Please design the bearing for the turntable's centre pin. The pin is ground steel, 29.86 in diameter, and turns slowly to and fro as the mover steers. It carries no weight: a thrust bearing does that. It does pass on the towing force, 13.7 kN in steady pulling and up to 37 kN at the drives' limit.

The seat is a steel boss welded under the deck, bored 36 and 30 long, with both faces free. The pin runs right through. An off-centre load tips the turntable very slightly before a ring at its rim catches it, and the pin must not bind by then: keep at least 0.05 of play in the finished state. The part has to stay put without screws. Workshop dust is mostly kept out by a rubber ring above. 300 a year.

Slow turning under a high side load suits a plain bush. Over a bearing length of 29 mm, 37 kN gives 37,000 / (30 × 29) = 43 MPa on average at the limit, and steady towing 16 MPa. Greased phosphor bronze takes both against ground steel, in a wall of only 3 mm. It must not run dry, so bore and pin are coated with grease at assembly, and again at each service.

The outside is 36.08, a press fit of 0.08 in the boss, which holds the bush without screws. Pressing closes the bore by nearly as much, so I make it 30.00. That is 0.14 over the pin, and about half of it is left once the bush is in. The pin can then tip a little without binding.

The bush is 30 mm long, flush with the boss at both ends. Bore and outside are turned from bar in one chucking, so the wall is even. Chamfers of 0.5 mm lead the bush into the boss and the pin into the bush.

The model, in FreeCAD:

```python
"""Pivot bush."""

import FreeCAD as App
import Part
from FreeCAD import Vector

DECK_T = 12
LEAD = 0.5  # lead-in on seats, bores and shaft ends
KING_D = 30
BOSS_H = 18
BUSH_D = 36
BUSH_PRESS = 0.08


def half_section(points):
    """A turned piece's section from (radius, z) corners, to be revolved about Z."""
    corners = [Vector(r, 0, z) for r, z in points]
    return Part.Face(Part.makePolygon(corners + corners[:1]))


def sleeve(bore, outside, length):
    """Corners of a plain ring with a lead-in on every edge."""
    a, b = bore / 2, outside / 2
    return [(a, LEAD), (a + LEAD, 0), (b - LEAD, 0), (b, LEAD), (b, length - LEAD), (b - LEAD, length), (a + LEAD, length), (a, length - LEAD)]


BOSS_L = BOSS_H + DECK_T
BUSH_SECTION = sleeve(KING_D, BUSH_D + BUSH_PRESS, BOSS_L)

bush = half_section(BUSH_SECTION).revolve(Vector(0, 0, 0), Vector(0, 0, 1), 360)

result = bush
Part.show(result)
```
